- Toothed piece that grips a sack from behind a 4 mm throat plate and moves it on, up to 12.5 mm a stitch, 2,750 times a minute.
- Datum: the plate's face and the needle's axis; "along" counts in the direction of feed, "deep" behind the face. The dog is in its raised middle position.
- Slots, 5.6 wide: two at 8.5 to either side of the needle, along -26.5 to 37; one in line with it, along 9.5 to 37.
- Teeth rise 1.5 above the face.
- Feed bar: a flat seat 8 below the needle's axis, with holes for two M4 screws, 15 deep, at 21 and 32 along.
- A looper crosses 6.5 deep at the needle. There the dog sinks by 3.7.
- Presser foot: 80 N. Gritty dust, no oil.
- 400 a year.

Three rows of teeth, each 3.6 mm wide, keep 1 mm a side in the slots. The outer rows start 20 mm before the needle, so the sack is held on both sides of the stitch. The middle one starts 16 mm behind it, clear of needle and loops.

The looper decides the rows' thickness. Near the needle their underside is 2.2 mm deep when raised and 5.9 mm when sunk, which leaves 0.6 mm to the looper. So the long rows are slender fingers, 2.7 mm thick below the teeth, and thicken only from 9 mm behind the needle into a common bridge. If the foot's whole 80 N sat on their very front, 29 mm out, each would see 40 x 29 / 4.4 = 264 MPa.

That calls for a tough steel with a hard skin: 42CrMo4, milled, its teeth induction-hardened to 52 HRC. Teeth are 1 mm deep at 3 mm pitch and lean rearward. A block beside the bridge takes the two M4 threads.

CAD program (CadQuery, mm):

```python
"""Feed dog, raised and in its middle position.

x is the depth behind the plate's face, y runs along the feed, z up; the needle's axis is at y = 40, z = 26."""

import cadquery as cq

NEEDLE_Z = 26
FEED_BAR_Z = 8
FEED_T = 10
FEED_TOP = FEED_BAR_Z + FEED_T
DOG_RISE = 1.5
DOG_ROW = 3.6
DOG_PITCH = 3
DOG_END = 68
DOG_SCREWS = [(15, 61), (15, 72)]
DOG_ROWS = [(NEEDLE_Z - 8.5, 20), (NEEDLE_Z, 56), (NEEDLE_Z + 8.5, 20)]  # z and front end
PLATE_T = 4


def block(x0, x1, y0, y1, z0, z1):
    return cq.Workplane("XY", origin=(x0, y0, z0)).box(x1 - x0, y1 - y0, z1 - z0, centered=False)


def make_feed_dog():
    root, under, bridge = 1 - DOG_RISE, 3.7 - DOG_RISE, DOG_END - 12
    part = block(PLATE_T + 0.5, 9, bridge, DOG_END, DOG_ROWS[0][0] - DOG_ROW / 2, DOG_ROWS[2][0] + DOG_ROW / 2)
    for z, start in DOG_ROWS:
        outline = []
        for y in range(start, DOG_END, DOG_PITCH):
            outline += [(root, y), (-DOG_RISE, y + DOG_PITCH - 0.6), (-DOG_RISE, y + DOG_PITCH - 0.3)]
        outline += [(root, DOG_END), (9, DOG_END), (9, bridge)]
        if start < bridge:
            outline += [(under, bridge - 7), (under, start)]
        row = cq.Workplane("XY", origin=(0, 0, z - DOG_ROW / 2)).polyline(outline).close().extrude(DOG_ROW)
        part = part.union(row)
    part = part.union(block(PLATE_T + 0.5, 20, bridge, DOG_SCREWS[1][1] + 5, FEED_TOP, FEED_TOP + 8))
    screws = cq.Workplane("XY", origin=(0, 0, FEED_TOP - 0.5)).pushPoints(DOG_SCREWS).circle(4 / 2).extrude(9)
    return part.cut(screws)


result = make_feed_dog()
```
